Seen from the front, this is the right half of the housing round the turning tower of a classroom robot arm; it keeps fingers off the central motor and the leads, carries no load, and gets knocked by pupils indoors. Heights are from the desk and widths from the tower's middle plane, where the left half meets it: the turntable, 137 mm across, has its top at 57 mm; an upright plate has its outer face at 29 mm and can be reached by a driver from the left while the left half is off; a motor 42.3 mm square runs out to the right on an axis at 138 mm, turned back 10°, with a lead socket 12 mm wide and 6 mm deep under it. An arm 44.6 mm wide swings through the middle from upright to 85° forward, above a central motor that reaches 116 mm; 2,000 shells are needed a year.

Two thousand curved, closed shells a year suit injection moulding, and ABS stands knocks. The wall is 2.2 mm, and the mould opens sideways, across the seam.

Half the arm's slot is 23 mm, which leaves 0.7 mm beside the arm; its floor starts at 117.5 mm, just over the central motor. The motor's window is 45 mm square and leans back 10° with it. A 13 mm notch below lets the lead socket through, so the shell comes off over the motor.

Four bosses reach in to the upright. Their tapping screws come from inside, through the plate, so this side shows no screw heads. The foot has a 68 mm radius and stays within the turntable.

The edges of slot and rim slope 3.5°, because there the two mould halves close on each other. A relief 0.5 mm deep in the rear seam clears the gate mark of the left half.

CAD program (FreeCAD, mm):

```python
"""Turret shell right."""

import math
import FreeCAD as App
import Part
from FreeCAD import Vector

SHOULDER_Z = 138
MOTOR_LEAN = 10
MOTOR_SOCKET = (12, 6, 9)
DECK_Z = 57
TABLE_THICK = 4
TABLE_UNDER = DECK_Z - TABLE_THICK
UPRIGHT_IN = 23
UPRIGHT_THICK = 6
UPRIGHT_OUT = UPRIGHT_IN + UPRIGHT_THICK
SHELL_WALL, SHELL_SEAM, SHELL_BOTTOM, SHELL_FOOT_DRAFT = 2.2, 0.15, 57.2, 0.6
SHELL_FOOT, SHELL_FRONT_LEAN, SHELL_CORNER = 68, 13, 12
SHELL_HALF, SHELL_SIDE_LEAN = 46, 4
SHELL_BACK_KNEE, SHELL_BACK_LEAN = 100, 18
SHELL_TOP, SHELL_WINDOW = 30.5, 45  # about the shoulder axis, leaning with the motors
LEDGE_Z, LEDGE_HALF = 75, 35
SLOT_HALF, SLOT_BOTTOM = 23, 117.5
SHELL_BOSSES = [(-25, 84), (-25, 111), (25, 84), (25, 104)]
DRAFT, SHUT_OFF = 1, 3.5  # shut-off: the lean of an opening's edge, where the mould's halves close on each other
INSIDE_ROUND = 1.2  # where two walls of a shell meet
LEFT_GATE_Z = 85
GATE_RELIEF = (8, 0.5)

XZ = App.Placement(Vector(0, 0, 0), App.Rotation(Vector(1, 0, 0), 90))


def tan(degrees):
    return math.tan(math.radians(degrees))


def cos(degrees):
    return math.cos(math.radians(degrees))


def polar(radius, degrees):
    return radius * cos(degrees), radius * cos(degrees - 90)


def yz_plane(x):
    return App.Placement(Vector(x, 0, 0), App.Rotation(Vector(1, 1, 1), 120))


def contour(corners, plane=XZ):
    """A polygon; a corner with a third number is rounded to that radius."""
    points = [plane.multVec(Vector(c[0], c[1], 0)) for c in corners]
    bends = []
    for i, corner in enumerate(corners):
        point = points[i]
        if len(corner) == 2:
            bends.append((point, None, point))
            continue
        radius = corner[2]
        before = (points[i - 1] - point).normalize()
        after = (points[(i + 1) % len(points)] - point).normalize()
        half_angle = before.getAngle(after) / 2
        inward = (before + after).normalize()
        reach = radius / math.tan(half_angle)
        middle = point + inward * (radius / math.sin(half_angle) - radius)
        bends.append((point + before * reach, middle, point + after * reach))
    edges = []
    for (start, middle, end), following in zip(bends, bends[1:] + bends[:1]):
        if middle is not None:
            edges.append(Part.Arc(start, middle, end).toShape())
        edges.append(Part.LineSegment(end, following[0]).toShape())
    return Part.Wire(edges)


def rounded_rectangle(width, height, radius, middle, plane):
    """A rectangle with its centre at the height middle."""
    x, low, high = width / 2, middle - height / 2, middle + height / 2
    return contour([(-x, low, radius), (x, low, radius), (x, high, radius), (-x, high, radius)], plane)


def slab(corners, reach):
    """A contour in the XZ plane, extruded so far to both sides."""
    face = Part.Face(contour(corners))
    face.translate(Vector(0, -reach, 0))
    return face.extrude(Vector(0, 2 * reach, 0))


LEANING = App.Placement(Vector(0, 0, SHOULDER_Z), App.Rotation(Vector(1, 0, 0), -MOTOR_LEAN))


def side_wall(z, inset):
    """From the seam to the tower's flat side."""
    return SHELL_HALF - (z - DECK_Z) * tan(SHELL_SIDE_LEAN) - inset


def turret_section(z, inset):
    """Round in front and behind, flat at the sides."""
    knee = (z - SHELL_BACK_KNEE + math.hypot(z - SHELL_BACK_KNEE, 8)) / 2
    back_lean = SHELL_BACK_LEAN * knee / math.hypot(z - SHELL_BACK_KNEE, 8)
    half = side_wall(z, inset)
    front = SHELL_FOOT - (z - DECK_Z) * tan(SHELL_FRONT_LEAN) - inset / cos(SHELL_FRONT_LEAN)
    back = SHELL_FOOT - knee * tan(SHELL_BACK_LEAN) - inset / cos(back_lean)
    corner = SHELL_CORNER - inset
    ends = []
    for way, radius in ((-1, front), (1, back)):
        turn = math.degrees(math.acos((half - corner) / (radius - corner)))
        x, y = polar(radius, way * turn)
        flat = polar(radius - corner, way * turn)[1]
        bend_x, bend_y = polar(corner, way * turn / 2)
        bend_x += half - corner
        bend_y += flat
        ends.append([
            Vector(way * half, flat, z),
            Vector(way * bend_x, bend_y, z),
            Vector(way * x, y, z),
            Vector(0, way * radius, z),
            Vector(-way * x, y, z),
            Vector(-way * bend_x, bend_y, z),
            Vector(-way * half, flat, z),
        ])
    edges = []
    for points, following in ((ends[0], ends[1]), (ends[1], ends[0])):
        for i in (0, 2, 4):
            edges.append(Part.Arc(points[i], points[i + 1], points[i + 2]).toShape())
        edges.append(Part.LineSegment(points[6], following[0]).toShape())
    return Part.Wire(edges[1:] + edges[:1])  # starts with the front's arc


def turret_body(inset):
    """The tower with the ledge over its right foot, so far inside the skin."""
    top, half = LEDGE_Z - inset, LEDGE_HALF - inset
    sections = []
    for x in (UPRIGHT_OUT, SHELL_FOOT + 1):
        width = 2 * (half - (x - SHELL_HALF) * tan(SHUT_OFF))
        middle = top - (x - UPRIGHT_OUT) * tan(DRAFT) - 30 / 2
        sections.append(rounded_rectangle(width, 30, max(2.5 - inset, INSIDE_ROUND), middle, yz_plane(x)))
    ledge = Part.makeLoft(sections, True, True)
    profile = Part.Face(contour([(0, 40), (SHELL_FOOT + 0.5 - inset, 40), (SHELL_FOOT - 0.5 - inset, top - 1.5, 3), (SHELL_FOOT - 4 - inset, top + 1), (0, top + 1)]))
    profile.rotate(Vector(0, 0, 0), Vector(0, 0, 1), 180)  # the seam of the round lies away from the ledge
    ledge = ledge.common(profile.revolve(Vector(0, 0, 0), Vector(0, 0, 1), 360))

    body = Part.makeLoft([turret_section(z, inset) for z in range(52, 179, 9)], True, False, False, 8)
    body = body.fuse(ledge)
    body = body.cut(Part.makeBox(200, 200, 20, Vector(-100, -100, TABLE_UNDER - 20))).Solids[0]
    root = [e for e in body.Edges if all(abs(v.X - side_wall(v.Z, inset)) < 0.05 and abs(v.Y) < LEDGE_HALF + 1 for v in e.Vertexes) and e.CenterOfMass.z > DECK_Z]
    return body.makeFillet(INSIDE_ROUND + inset, root)


def turret_openings(reach):
    """The arm's slot and all that lies above the rim."""
    rise = tan(SHUT_OFF)
    slot = slab([(-1, SLOT_BOTTOM), (SLOT_HALF, SLOT_BOTTOM + SLOT_HALF * rise, 6), (SLOT_HALF, 240), (-1, 240)], reach)
    rim = slab([(10, 15), (SLOT_HALF, 15), (SLOT_HALF, SHELL_TOP, 5), (45, SHELL_TOP + 22 * rise), (45, 80), (10, 80)], reach)
    return slot.fuse(rim.transformed(LEANING.toMatrix())).removeSplitter()


def turret_half():
    """The room that the right half lies in: beside the seam and above the turntable."""
    return slab([(SHELL_SEAM, SHELL_BOTTOM), (80, SHELL_BOTTOM + 80 * tan(SHELL_FOOT_DRAFT)), (80, 190), (SHELL_SEAM, 190)], 80)


def gate_relief(z):
    length, depth = GATE_RELIEF
    section = [(SHELL_SEAM + x, z + k * (length / 2 - x)) for k, x in ((-1, 0), (-1, depth), (1, depth), (1, 0))]
    relief = slab(section, 2 * SHELL_WALL)
    relief.translate(Vector(0, SHELL_FOOT, 0))
    return relief


def boss_length(z):
    """From an upright to the shell's side wall."""
    return side_wall(z, SHELL_WALL) - UPRIGHT_OUT


def turret_shell():
    """What both halves share, as it lies on the right."""
    shell = turret_body(0).common(turret_half())
    shell = shell.cut(turret_body(SHELL_WALL))
    shell = shell.cut(turret_openings(80))
    plane = LEANING * yz_plane(UPRIGHT_OUT)
    window = rounded_rectangle(SHELL_WINDOW, SHELL_WINDOW, 5, 0, plane)
    # notch for the motor's lead; it passes the socket, so the shell comes off over the motor
    notch = rounded_rectangle(MOTOR_SOCKET[0] + 1, 2 * MOTOR_SOCKET[1], 1.5, -SHELL_WINDOW / 2, plane)
    for outline in (window, notch):
        shell = shell.cut(Part.Face(outline).extrude(Vector(20, 0, 0)))
    for y, z in SHELL_BOSSES:
        foot, along = Vector(UPRIGHT_OUT, y, z), Vector(1, 0, 0)
        shell = shell.fuse(Part.makeCone(3, 3.3, boss_length(z) + 1, foot, along))
        shell = shell.cut(Part.makeCone(1.2, 1.05, boss_length(z) - 0.5, foot, along))
    return shell


result = turret_shell().cut(gate_relief(LEFT_GATE_Z))
Part.show(result)
```
